This cover closes the top of a stacker's cabinet, around a mast that rises through it. Quantity 300 a year.

x is from the cabinet's rear face, y from the centreline, z from the floor. People may lean a hand on it.

- Your top face is at z = 1,308, between side covers whose inner faces are at y = ±328. They turn inward across the rear, where their inner faces are at x = -2.
- The mast's crosshead sinks in flush: x = -107 to 2, y = ±267. Keep the gap round it too small for a finger.
- A 20 mm wide rubber safety edge is glued along the front and both sides of that opening. Its lead, under 8 mm, goes down at x = -123.5, y = -255.
- A sensor column, 100 mm wide with its rear face at x = -134, stands in front.
- The sloping console's rear edge lies at x = -172, z = 1,333. Close the step up to it.
- You rest on the bulkhead, M5 threads at x = -114, y = ±300, and on the side walls, M5 at x = -40, y = ±321.

The cover only bears a hand's weight and is held by four screws, so 2 mm DC01 sheet is enough. It's laser-cut and bent once. The laser leaves sharp edges, which would cut hands and chafe the safety edge's lead, so all cut edges, the holes' too, are broken by 0.3 mm on both faces before painting. The model leaves that out.

The single bend turns up a lip at 45 degrees along the front. The lip closes the 25 mm step to the console and also stiffens the front edge.

The mast's opening runs out at the rear, so the cover is a U that can be lifted off. It leaves 2 mm in front of the crosshead and 3 mm at each side. The side strips are 57.5 mm wide, which takes the 20 mm safety edge with the screws outside it.

A notch 103 mm wide clears the column by 1.5 mm at its sides and rear. Between notch and opening a bridge of 23.5 mm remains, just wide enough for the safety edge. The four screw holes are 5.5 mm, and an 8 mm hole passes the edge's lead.

The part in FreeCAD (millimetres):

```python
"""Top cover. Here x is as in the brief, y is the height from the floor, and z runs across, toward the brief's -y."""

import math

import FreeCAD as App
import Part
from FreeCAD import Vector

FRONT = -340
HALF = 330  # half the cabinet's width
TOP = 1308
SKIN = 2  # covers
WALL_T = 10  # side walls, bulkhead and battery shelf
WALL_Y = HALF - 2 * SKIN - WALL_T  # inner face of a side wall
BULKHEAD_X = -119
RIM_Z = 1165  # the console slopes at 45 degrees from this rim at the front
CONSOLE_L = 238
EDGE_W = 20
EDGE_LEAD_Y = -255
COLUMN_X = -194
COLUMN_SIZE = (120, 100)
COLUMN_REAR = COLUMN_X + COLUMN_SIZE[0] / 2
MAST_X = -52.5
MAST_W = 101
MAST_H = 45
MAST_FRONT = MAST_X - MAST_W / 2
MAST_STEP = MAST_H + 4  # from one roller-carrying face to the next
INNER_Y = WALL_Y - MAST_STEP
CLEAR = {3: 3.4, 4: 4.5, 5: 5.5, 6: 6.6, 8: 9, 10: 11, 12: 13.5}


def both(points):
    """The points and their mirror images across the centre line."""
    return [*points, *((x, -y, *r) for x, y, *r in reversed(points))]


def outline(corners):
    """A face through corners (x, y) or (x, y, radius)."""
    points = [Vector(c[0], c[1], 0) for c in corners]
    bends = []  # the points where the outline enters, rounds and leaves each corner
    for k, (corner, p) in enumerate(zip(corners, points)):
        if len(corner) == 2:
            bends.append([p])
            continue
        radius = corner[2]
        u = (points[k - 1] - p).normalize()
        v = (points[(k + 1) % len(points)] - p).normalize()
        half = u.getAngle(v) / 2
        start = p + u * (radius / math.tan(half))
        middle = p + (u + v).normalize() * (radius / math.sin(half) - radius)
        end = p + v * (radius / math.tan(half))
        bends.append([start, middle, end])
    edges = []
    for bend, following in zip(bends, bends[1:] + bends[:1]):
        if len(bend) == 3:
            edges.append(Part.Arc(*bend).toShape())
        edges.append(Part.LineSegment(bend[-1], following[0]).toShape())
    return Part.Face(Part.Wire(edges))


class Fold:
    """A bent sheet seen along its bends: the corners of its middle line, the inner radii and the thickness."""

    def __init__(self, line, radii, t):
        self.line = line
        self.radii = radii
        self.t = t


def folded(fold):
    points = [Vector(x, y, 0) for x, y in fold.line]
    ways = [(b - a).normalize() for a, b in zip(points, points[1:])]
    sides = []
    for side in (1, -1):
        corners = []
        for k, p in enumerate(points):
            before, after = ways[max(k - 1, 0)], ways[min(k, len(ways) - 1)]
            q = p + Vector(0, 0, side).cross(before + after) * (fold.t / 2 / (1 + before.dot(after)))
            bend = [fold.radii[k - 1] + fold.t * (before.cross(after).z * side < 0)] if 0 < k < len(ways) else []
            corners.append((q.x, q.y, *bend))
        sides.append(corners)
    return outline(sides[0] + sides[1][::-1])


DIAGONAL = math.sqrt(0.5)
RIM = RIM_Z - FRONT  # z - x in the plane of the console's rim
RIM_END = FRONT + CONSOLE_L * DIAGONAL
LIP_X = RIM_END + (RIM + RIM_END - TOP)  # the top cover's lip rises from here to the console
TOP_SCREW_X = -40
TOP_SCREW_Y = (-300, 300)
TOP_COVER = Fold([(RIM_END + 0.5, RIM + RIM_END - 1.7), (LIP_X - 0.2, TOP - SKIN / 2), (-2 * SKIN, TOP - SKIN / 2)], [SKIN], SKIN)
OPENING_X, OPENING_Y = MAST_FRONT - 6, INNER_Y + 3
EDGE_LEAD = (OPENING_X - EDGE_W + 5.5, EDGE_LEAD_Y)
CUT_H = 80
CUT_Y = TOP + 60 - CUT_H


def opening(x, length, width, radius):
    """A cutter from x toward +x, centred across the cover, with rounded upright edges."""
    box = Part.makeBox(length, CUT_H, width, Vector(x, CUT_Y, -width / 2))
    return box.makeFillet(radius, [e for e in box.Edges if abs(e.Length - CUT_H) < 1e-6])


def hole(x, z, radius):
    return Part.makeCylinder(radius, CUT_H, Vector(x, CUT_Y, z), Vector(0, 1, 0))


# All cut edges are broken by 0.3 after the laser, before painting; the model leaves that out.
half_length = HALF - SKIN - 0.5
cover = folded(TOP_COVER).translated(Vector(0, 0, -half_length)).extrude(Vector(0, 0, 2 * half_length))

cutters = [
    opening(OPENING_X, 300, 2 * OPENING_Y, 5),  # the inner mast rises here
    opening(COLUMN_REAR + 1.5 - 200, 200, COLUMN_SIZE[1] + 3, 8),
]
for x, z in [*[(BULKHEAD_X + WALL_T / 2, y) for y in TOP_SCREW_Y], *both([(TOP_SCREW_X, WALL_Y + WALL_T / 2)])]:
    cutters.append(hole(x, z, CLEAR[5] / 2))
cutters.append(hole(EDGE_LEAD[0], -EDGE_LEAD[1], 4))  # the safety edge's lead

for cutter in cutters:
    cover = cover.cut(cutter)

result = cover.removeSplitter()
Part.show(result)
```
